At the left rear corner of a pool cleaner, one skirt flap must seal the floor right in front of a turning tyre. Datum: the flap's hinge axis at its middle; y aft, z up, x outboard, in mm.

- Hinge: a bar 4.4 across between two legs 26 apart, on an upper flap 31 long that slopes down and aft to it at 28 degrees from the vertical, and can swing aft to 46. The flap goes on by hand.
- Stops against the upper flap: 38 degrees up and 23 down.
- Floor: z −21.9.
- Tyre: radius 98.5, with its centre at y 100.5, z 76.6. It covers the flap inboard of x 0.5.
- The next flap's middle is 50 inboard.
- The flap must lift by 15 over a step without touching the tyre's fins.
- It must sink and slide, among sand, in chlorinated water.
- 60,000 a year.

Beside the tyre there is room for a proper sole: the blade comes down to the floor and curls up behind with a radius of 12.5 mm, so that it slides either way. In the tyre's track the same curl would stand less than 5 mm from the fins at rest, and strike them on the way up.

So the flap has two profiles. From x 2.5 outward it has the full sole. Inboard of that, 2 mm clear of the tyre, the blade is cut off 10.6 mm behind the hinge and ends as an apron. The price is a gap of about 5 mm over the floor, 27 mm wide.

The mould parts where the profile changes, so each half draws cleanly. Acetal sinks and slides, and its spring lets the knuckle's 3.6 mm mouth snap over the bar. The bore leaves 0.18 mm a side for sand. A ridge and a long jaw on the knuckle make the two stops. The blade is 2.6 mm thick at the parting, and the draft thins it to 2.1 at its outboard edge and 2.0 at its inboard one.

The part in build123d (millimetres):

```python
"""Left outer flap, drawn about the middle of its hinge axis: here x is forward, y up and z inboard."""

import math
from build123d import *

DRAFT, WALL = 0.6, 2.6  # of the mouldings
ARC = "arc"  # marks a point of an outline that lies on an arc
TYRE_R = 98.5
REAR_WHEEL_X = 75.5
FLOOR_Z = -46.5
SKIRT_PITCH, FLAP_X, KNUCKLE_X = 50, 24.6, 12.7
BEAD_R = 2.3
FLAP_L = 31
FLAP_HANG = 28
HINGE_Z = FLOOR_Z - BEAD_R - 0.4
KNEE_R = 4.4
KNEE_BAR_R = 2.2
KNEE_H = TYRE_R + HINGE_Z - FLAP_L * math.cos(math.radians(FLAP_HANG))
KNEE_MOUTH = -38
KNEE_RISE = 38
KNEE_PLAY = 0.18  # a side, so that sand can't jam the knuckle
CURL_Y = -28
CURL_R = 12.5
CURL = (CURL_Y, CURL_R - KNEE_H)
BLADE_ROOT, BLADE_BEND = ((0.6, -4), (-1.7, -2.8)), ((-10.6, -17.1), (-12, -14.9))  # on the lower flap's two faces
TAIL_FROM = REAR_WHEEL_X + 2 - 1.5 * SKIRT_PITCH  # the outer rear flaps trail only beside their tyres
SKI_ANGLE = 40
SKI_L = 15.5
SKI_NOSE_R = 9


def polar(r, degrees, centre=(0, 0)):
    return centre[0] + r * math.cos(math.radians(degrees)), centre[1] + r * math.sin(math.radians(degrees))


def outline(points, plane=Plane.XY):
    """A closed sketch. (u, v) is a corner, (u, v, radius) a rounded one, and (u, v, ARC) lies on an arc between its neighbours."""
    ring = [*points, points[0]]
    with BuildSketch(plane) as sketch:
        with BuildLine():
            for k, (a, b) in enumerate(zip(ring, ring[1:])):
                if ARC in b:
                    ThreePointArc(a[:2], b[:2], ring[k + 2][:2])
                elif ARC not in a:
                    Line(a[:2], b[:2])
        make_face()
        for corner in points:
            if len(corner) == 3 and ARC not in corner:
                fillet(sketch.vertices().sort_by_distance(corner[:2])[0], corner[2])
    return sketch.sketch


def box(u0, u1, v0, v1, radius=0):
    return outline([(u, v, radius) if radius else (u, v) for u, v in ((u0, v0), (u1, v0), (u1, v1), (u0, v1))])


def drafted(sketch, wide, narrow, taper=DRAFT):
    """The sketch at z = wide, drawn in by the draft on its way to z = narrow."""
    way = math.copysign(1, narrow - wide)
    prism = Solid.extrude(sketch.face().translate((0, 0, wide)), (0, 0, narrow - wide))
    sides = [face for face in prism.faces() if abs(face.normal_at().Z) < 0.5]
    return prism.draft(sides, Plane((0, 0, wide), z_dir=(0, 0, way)), taper)


SKI_NOSE = polar(SKI_L, 180 - SKI_ANGLE, polar(CURL_R - SKI_NOSE_R, -90 - SKI_ANGLE, CURL))


def curl(degrees, depth):
    """The lower flap's sole, depth under its face: from the floor on round so many degrees."""
    r = CURL_R - depth
    return [polar(r, -90, CURL), (*polar(r, -90 - degrees / 2, CURL), ARC), polar(r, -90 - degrees, CURL)]


def ski_nose(depth):
    r = SKI_NOSE_R - depth
    return [polar(r, -90 - SKI_ANGLE, SKI_NOSE), (*polar(r, 170, SKI_NOSE), ARC), polar(r, 95, SKI_NOSE)]


def flap_blade(degrees, ski=False):
    """The lower flap's section: down from its hinge to the sole, and from a ski's sole up its ramp and round its nose."""
    face, back = ([root, (*bend, ARC), *curl(degrees, depth), *(ski_nose(depth) if ski else [])] for root, bend, depth in zip(BLADE_ROOT, BLADE_BEND, (0, WALL)))
    return outline([*face, *reversed(back)])


def flap_knuckle():
    """It snaps over the upper flap's bar. Against that flap its ridge ends the rise, and its long jaw the fall, so that it can't fold forward under the cleaner."""
    bore, ridge = KNEE_BAR_R + KNEE_PLAY, 104 - FLAP_HANG + KNEE_RISE
    jaw, heel = math.degrees(math.asin((KNEE_BAR_R - 0.4) / bore)), polar(KNEE_R, KNEE_MOUTH + 90)
    tip = polar(6, KNEE_MOUTH, heel)
    return outline([polar(bore, KNEE_MOUTH + jaw), (*polar(bore, KNEE_MOUTH + 180), ARC), polar(bore, KNEE_MOUTH - jaw), polar(KNEE_R, KNEE_MOUTH - 36), (*polar(KNEE_R, 220), ARC),
                    polar(KNEE_R, ridge + 42), polar(KNEE_R + 1.5, ridge), polar(KNEE_R, ridge), (*polar(KNEE_R, 90), ARC), heel, tip, polar(1.6, KNEE_MOUTH - 90, tip)])


def make_lower_flap(blades, edges=(FLAP_X, -FLAP_X), parting=0):
    """A blade and a half of the knuckle on each side of the parting."""
    with BuildPart() as flap:
        for blade, edge in zip(blades, edges):
            add([drafted(blade, parting, edge), drafted(flap_knuckle(), parting, math.copysign(KNUCKLE_X, edge))])
    return flap.part


def make_outer_rear_flap():
    """The right one. In the rear tyre's track it ends as an apron, so that it lifts 21 mm, with upper and lower flap at their stops, and stays clear of the fins."""
    blade = flap_blade(100)
    return make_lower_flap([blade, blade & box(BLADE_BEND[0][0], KNEE_R, -KNEE_H, 0)], parting=TAIL_FROM)


with BuildPart() as flap:
    add(make_outer_rear_flap().mirror(Plane.XY))

result = flap.part
```
